The keypad of a robotic mower needs a lid against rain and sun. Datum: the middle of the hinge axis, which lies 5.5 mm under the hood's surface; y back, z up, in mm.

- The lid continues a fixed cover that stands 5.5 above the hood. Its end leans, from y 16 at the hood to y 15.6 at its top. The cover is 149 wide there.
- It covers a recess that runs from y 20 to 110 at the hood's surface, 121 wide at the front and 116 at the tail. The recess's floor lies 3.5 below the axis at the front and falls 25° toward the tail.
- Two steel arms, 2 thick, swing it. Their inner faces lie at x ±52, with 3.2 holes for M3 screws 27 and 39 straight behind the axis.
- It opens 80° upward, over the fixed cover, without touching it.
- One finger opens it, from the tail.
- Outdoors for years.
- We need 4,000 a year.

The seam is the hard place. The fixed cover's top corner lies about 19.1 mm from the hinge axis, so every point of the lid's front edge must lie farther out. A square edge would have its underside at only about 18.6 mm and would strike. I lean the edge back by 8 mm over 17 mm of height, which keeps it at 20.1 mm or more, with a 1.5 mm gap at the top. That leaves about 1 mm in the swing. The M3 screws leave 0.2 mm of play between arm and lid. Their holes are only 12 mm apart, so a pull at the tail can tilt the lid by 1.9° and bring its front edge 0.5 mm nearer the axis. The hinge screws' play in the cover adds 0.1 mm and the moulding can vary by 0.2 mm, which makes 0.8 mm in all. A neater gap of 0.7 mm at the top would leave only 0.3 mm in the swing, and some lids would touch the cover.

The lid is an ASA moulding for sunlight. It follows the hood's curve, 3.5 mm thick and 2 mm in its sunk middle, with a rim that reaches down to the hood at the sides and the tail.

Two ribs, about 3 mm thick, stand inside the arms at x ±52, each with two 3.2 mm holes. Through screws and nuts hold better there than threads in so thin a rib. A 28 mm wide tab on the tail edge gives the finger its hold.

The model, in FreeCAD:

```python
"""Keypad lid.

The finished lid's origin lies on the hood's surface, about 74 mm behind the hinge axis and 5.5 mm below it.
Its z is square to the hood there, and leans about 26 degrees toward the tail.
Until local() moves them, solids lie in the mower's coordinates: y back, z up from the lawn under the rear axle.
"""

import math

import FreeCAD as App
import Part
from FreeCAD import Vector

WALL = 3
SKIN_BASE = 70
SKIN = [
    ((-361, 70), (83, -344, 70)),
    ((-357, 105), (85, -339, 105)),
    ((-349, 138), (87, -331, 136)),
    ((-332, 162), (91, -314, 156)),
    ((-297, 178), (97, -282, 171)),
    ((-235, 195), (109, -226, 189)),
    ((-160, 212), (121, -157, 206)),
    ((-90, 224), (130, -90, 219)),
    ((-25, 229), (136, -25, 225)),
    ((28, 226), (138, 28, 222)),
    ((72, 204), (139, 72, 202)),
    ((101, 168), (139, 104, 166)),
    ((114, 125), (139, 119, 122)),
    ((117, 70), (139, 122, 70)),
]
PANEL = [(48, 190, 14), (68, 340, 500), (76, 455, 600), (74, 571, 26)]
PANEL_RECESS = [(23, 273, 5), (34, 385, 700), (39, 546, 8)]
PANEL_H, RECESS_H, PANEL_UNDER, PANEL_GAP = 5.5, 4, 2, 0.05
STOP_RUN = 375
SEAM_RUN = 430
LID_RUN = 490
FINGER_W = 28
HINGE_AHEAD = 16
HINGE_UNDER = 5.5
HINGE_X = 52
HINGE_LUG = 4
NECK_HOLES = [(27, 0), (39, 0)]
LID_FRONT = [(16.6, 12), (24.6, -5)]  # about 1 clear of the cover in the swing; play and moulding can take 0.8
LEFT = Vector(1, 0, 0)


def slope(degrees):
    return math.tan(math.radians(degrees))


def mirrored(half):
    """A closed outline from its left half."""
    return [*half, *((-p[0], *p[1:]) for p in reversed(half) if p[0])]


def rect(x0, x1, y0, y1):
    return [(x0, y0), (x1, y0), (x1, y1), (x0, y1)]


def plane(origin, x_dir, z_dir):
    return App.Placement(origin, App.Rotation(x_dir, z_dir.cross(x_dir), z_dir, "ZXY"))


def side_plane(on):
    """The plane square to x, in which the given plane's y and z are x and y."""
    return plane(on.Base, on.Rotation.multVec(Vector(0, 1, 0)), LEFT)


def outline(points, inset=0):
    """The edges of a closed outline through (x, y) or (x, y, corner radius), drawn in by inset."""
    corners = [Vector(p[0], p[1], 0) for p in points]
    turn = math.copysign(1, sum(a.cross(b).z for a, b in zip(corners, corners[1:] + corners[:1])))
    ends = []
    for k, corner in enumerate(corners):
        a = (corner - corners[k - 1]).normalize()
        b = (corners[(k + 1) % len(corners)] - corner).normalize()
        corner = corner + Vector(-a.y - b.y, a.x + b.x, 0) * (turn * inset / (1 + a.dot(b)))
        radius = points[k][2] if len(points[k]) > 2 else 0
        if radius:
            radius = max(radius - inset * turn * math.copysign(1, a.cross(b).z), 0.3)
            half = math.acos(a.dot(b)) / 2
            reach, sag = radius * math.tan(half), radius / math.cos(half) - radius
            ends.append((corner - a * reach, corner + (b - a).normalize() * sag, corner + b * reach))
        else:
            ends.append((corner,))
    edges = []
    for this, following in zip(ends, ends[1:] + ends[:1]):
        if len(this) == 3:
            edges.append(Part.Arc(*this).toShape())
        edges.append(Part.makeLine(this[-1], following[0]))
    return edges


def pad(points, root, tip, draft, on):
    """An outline drawn from the height root to the height tip, narrowing by its draft."""
    def section(height, inset):
        place = on * App.Placement(Vector(0, 0, height), App.Rotation())
        return Part.Wire(outline(points, inset)).transformed(place.toMatrix())

    foot = section(root, 0)
    if not draft:
        return Part.Face(foot).extrude(on.Rotation.multVec(Vector(0, 0, tip - root)))
    return Part.makeLoft([foot, section(tip, abs(tip - root) * slope(draft))], True, True)


def pair(shape):
    return [shape, shape.mirror(Vector(0, 0, 0), LEFT)]


RUNS = [0.0]
for a, b in zip(SKIN, SKIN[1:]):
    RUNS.append(RUNS[-1] + math.dist(a[0], b[0]))


def rail(points, parameters=RUNS):
    curve = Part.BSplineCurve()
    curve.interpolate(Points=points, Parameters=parameters)
    return curve


CENTRE = rail([Vector(0, *row[0]) for row in SKIN])
CREASE = rail([Vector(*row[1]) for row in SKIN])


def on_hood(x, run, lift=0):
    """A point over the hood, whose crown is a parabola from crease to crease, and the normal there."""
    def point(x, run):
        run = min(max(run, RUNS[0]), RUNS[-1])
        centre, crease = CENTRE.value(run), CREASE.value(run)
        drop = (crease - centre) * (x / crease.x) ** 2
        return Vector(x, centre.y + drop.y, centre.z + drop.z)

    normal = (point(x + 1, run) - point(x - 1, run)).cross(point(x, run + 0.5) - point(x, run - 0.5)).normalize()
    return point(x, run) + normal * lift, normal


def hood_plane(run):
    point, normal = on_hood(0, run)
    return plane(point, LEFT, normal)


def through(*rails):
    """A face through two or three rails, each given by its points."""
    wires = [Part.Wire([rail(points).toShape()]) for points in rails]
    return Part.makeLoft(wires, False, len(wires) == 2, False, 8).Faces[0]


def sewn(faces):
    shape = Part.makeCompound(faces)
    shape.sewShape()
    return shape.Shells[0]


def hood(lift):
    """All that lies under the hood's crown, lifted by so much."""
    centre = [on_hood(0, run, lift)[0] for run in RUNS]
    crease = [on_hood(row[1][0], run, lift)[0] for run, row in zip(RUNS, SKIN)]
    for points in (centre, crease):
        for k in (0, -1):
            points[k] = Vector(points[k].x, points[k].y, SKIN_BASE)
    foot = [Vector(160, -330 + run * 0.64, SKIN_BASE) for run in RUNS]
    right_crease, right_foot = ([Vector(-p.x, p.y, p.z) for p in points] for points in (crease, foot))

    skin = sewn([through(right_crease, centre, crease), through(crease, foot), through(right_crease, right_foot)])
    floor = [edge for edge in skin.Edges if abs(edge.CenterOfMass.z - SKIN_BASE) < 0.01]
    return Part.makeSolid(sewn([*skin.Faces, Part.Face(Part.Wire(Part.sortEdges(floor)[0]))]))


def panel(half, low, high, inset, lean, on):
    """A plug along the plane's normal through an outline drawn on the hood; between the lifts low and high its edge leans in."""
    def draped(lift, inset):
        edges = outline(mirrored(half), inset)
        return [[on_hood(p.x, p.y, lift)[0] for p in edge.discretize(7)] for edge in edges]

    def level(ring, z):
        flat = [[on.inverse().multVec(p) for p in points] for points in ring]
        return [[on.multVec(Vector(p.x, p.y, z)) for p in points] for points in flat]

    foot, head = draped(low, inset), draped(high, inset + lean)
    rings = [level(foot, -70), foot, head, level(head, 40)]
    steps = [float(k) for k in range(7)]
    return Part.makeLoft([Part.Wire([rail(points, steps).toShape() for points in ring]) for ring in rings], True, True)


LID = hood_plane(LID_RUN)
FINGER_TAB = hood_plane(PANEL[-1][1] - 5)
HINGE = hood_plane(SEAM_RUN) * App.Placement(Vector(0, -HINGE_AHEAD, -HINGE_UNDER), App.Rotation())
HINGE_LINE = side_plane(HINGE)


def local(plane, solid):
    """A solid of the mower as a piece drawn on that plane sees it."""
    return solid.transformed(plane.inverse().toMatrix())


def panel_skin(plane_run):
    """The raised panel on the hood, with its chamfered edge and its sunk middle, hollow below."""
    on = hood_plane(plane_run)
    skin = hood(PANEL_H).common(panel(PANEL, -1, 7, -1, 7, on))
    skin = skin.cut(hood(PANEL_GAP))
    skin = skin.cut(panel(PANEL_RECESS, 3, 7, 1, -4, on).cut(hood(RECESS_H)))
    return skin.cut(panel(PANEL, -1, 7, 3, 7, on).common(hood(PANEL_UNDER)))


def hinge_holes(d, places, x1):
    x0 = HINGE_X - HINGE_LUG - 1
    return [half for y, z in places
            for half in pair(Part.makeCylinder(d / 2, x1 - x0, HINGE_LINE.multVec(Vector(y, z, x0)), LEFT))]


def along_hinge(points, x0=-100, x1=100):
    return pad(points, x0, x1, 0, HINGE_LINE)


lid = panel_skin(STOP_RUN + 50)
# the front edge is undercut, so that it swings over the top cover; two ribs take the arms
lid = lid.cut(along_hinge([*LID_FRONT, (LID_FRONT[1][0], -90), (-300, -90), (-300, LID_FRONT[0][1])]))
rib_plane = plane(HINGE.Base, LEFT, LID.Rotation.multVec(Vector(0, 0, 1)))
rib = pad(rect(HINGE_X - WALL - 0.1, HINGE_X + 0.1, 0, 60), 28, 5, 0.55, rib_plane)
rib = rib.common(along_hinge([(22.5, 8.3), (22.5, -3.5), (42, -3.5), (48.5, 6.3)]))
lid = lid.fuse(pair(rib))
lid = lid.cut(hinge_holes(3.2, NECK_HOLES, HINGE_X + 1))
tab = pad([(-3, 4.4), (7.5, 4.4, 1.5), (7.5, 2.6), (4.4, 0.4), (3, 0.4), (-3, 3.5)],
          -FINGER_W / 2, FINGER_W / 2, 0, side_plane(FINGER_TAB))
lid = lid.fuse(tab).removeSplitter()

result = local(LID, lid)
Part.show(result)
```
